- The upright of a robot arm's free-standing pedestal.
- Datum: the top of the foot disc, on the axis. The disc is 220 mm across, and four legs reach 105 mm up the column; all are welded to it.
- Cap: its plate rests on the column's end, with its underside at 685 mm. Its sleeve has a 173 mm bore. Three M10 screws with 90° cone points come through the sleeve 46 mm below that plate, at -7°, 113° and 233°.
- Hanger for a 15 kg control box: two M6 screws at 0°, at 430 and 257 mm.
- Load: 106 Nm held, 246 Nm in a stop. Sag from the column should stay under 0.1 mm at 1.09 m reach.
- Cleaned daily; coated. 3,000 a year.

The cap's bore calls for 170 mm pipe. With a 6 mm wall it has I = 10.4 million mm⁴, so 106 Nm over 685 mm tilts the top by 0.000033 rad, or 0.04 mm at the load. Stress is only 2 MPa, even at 246 Nm, so S235 does, and it welds to foot and legs.

The pipe is sawn to 685 mm and needs no turning: the cap's bore leaves 1.5 mm all round for raw pipe and coating. 170 mm isn't a usual size of structural pipe and has to be ordered specially. Stock pipe of 168.3 x 6 mm serves too: it is 3% less stiff, and the cap's screws take up the 2.35 mm that the bore then leaves all round.

Three countersinks, 10 mm wide, take the screws' cone points and centre the cap. They lie 46.2 mm below the end, 0.2 mm lower than the screws, so tightening draws the cap's plate down on the column. Two M6 threads through the wall hold the hanger.

CAD program (CadQuery, mm):

```python
"""Column. z = 0 is the floor, 100 mm below the top of the foot disc."""

from math import cos, radians, sin
import cadquery as cq


def spaced(count, first=0):
    return [first + k * 360 / count for k in range(count)]


COLUMN_R = 85
COLUMN_WALL = 6
CAP_T = 15
CAP_SCREW_DROP = 61
CAP_SCREW = 10
DIMPLE_D = 5
DIMPLE_DRAW = 0.2
CAP_SCREW_ANGLES = spaced(3, -18)
HANGER_TURN = -11
HANGER_HOLES = [(0, -270), (0, -443)]
STAND = 800
FOOT_TOP = 100


def radial(radius, z, angle=0):
    """The plane that touches a cylinder about z, seen from outside."""
    x, y = cos(radians(angle)), sin(radians(angle))
    return cq.Plane(origin=(radius * x, radius * y, z), xDir=(0, 0, 1), normal=(x, y, 0))


def dimples():
    return [radial(COLUMN_R, STAND - CAP_SCREW_DROP - DIMPLE_DRAW, angle - HANGER_TURN) for angle in CAP_SCREW_ANGLES]


column = (
    cq.Workplane("XY", origin=(0, 0, FOOT_TOP))
    .circle(COLUMN_R)
    .circle(COLUMN_R - COLUMN_WALL)
    .extrude(STAND - CAP_T - FOOT_TOP)
    .copyWorkplane(cq.Workplane("YZ", origin=(COLUMN_R, 0, STAND)))
    .pushPoints(HANGER_HOLES)
    .hole(6, 2 * COLUMN_WALL)
)
for face in dimples():
    column = (
        column.copyWorkplane(cq.Workplane(face))
        .pushPoints([(0, 0)])
        .cskHole(DIMPLE_D, CAP_SCREW, 90, 2 * COLUMN_WALL)
    )

result = column
```
